Four lugs push up a stiff round plate, and all four must bear. Tolerances leave a gap of 0.5 to 1.5 mm between each lug and the plate, nominally 1. It is gauged with the plate in place, and this part fills it.

- Lug top: 34 x 15.
- On its long centre line stand a 6 mm dowel in the middle, already in place, and an M6 screw 11 to either side of it.
- The only access is along that line, from the plate's rim, about 30 from the dowel.
- Fitters must be able to push the part in and pull it out by hand, without lifting the plate off the dowel.
- Load: up to 4 kN, pressing.
- Indoors; it can't be repainted once fitted.
- 1,200 a year, in picked thicknesses.

Because the dowel already stands in the gap, a shim with closed holes couldn't go in. I make it a fork. One slot, 6.6 wide and open at the inner end, passes the dowel and both screws.

The strip is 15 wide like the lug, and 50 long. 34 lie on the lug, and the rest is a tail that reaches the plate's rim, to push and pull by. The two tines are 4.2 wide each. About 308 mm² remain under the lug, so 4 kN presses with 13 MPa.

It is laser-cut from stainless 304, which needs no coating that would add to a picked thickness. The nominal sheet is 1 mm; the same outline is cut from 0.5 to 1.5. Corners are rounded to 2 for the fitter's fingers.

The model, in build123d:

```python
"""Lug shim. A fork; its tail, toward +x, reaches the round plate's rim."""

from build123d import *

ARM_T = 15
LUG_W = 34
LUG_PITCH = 22
LUG_SHIM = 1
SHIM_L = 50
CLEAR = {3: 3.4, 4: 4.5, 5: 5.5, 6: 6.6, 8: 9, 10: 11}

with BuildPart() as shim:
    with BuildSketch():
        with Locations((-LUG_W / 2, 0)):
            RectangleRounded(SHIM_L, ARM_T, 2, align=(Align.MIN, Align.CENTER))
        with Locations((-LUG_PITCH / 2, 0)):
            SlotCenterToCenter(2 * LUG_PITCH, CLEAR[6], mode=Mode.SUBTRACT)
    extrude(amount=LUG_SHIM)

result = shim.part
```
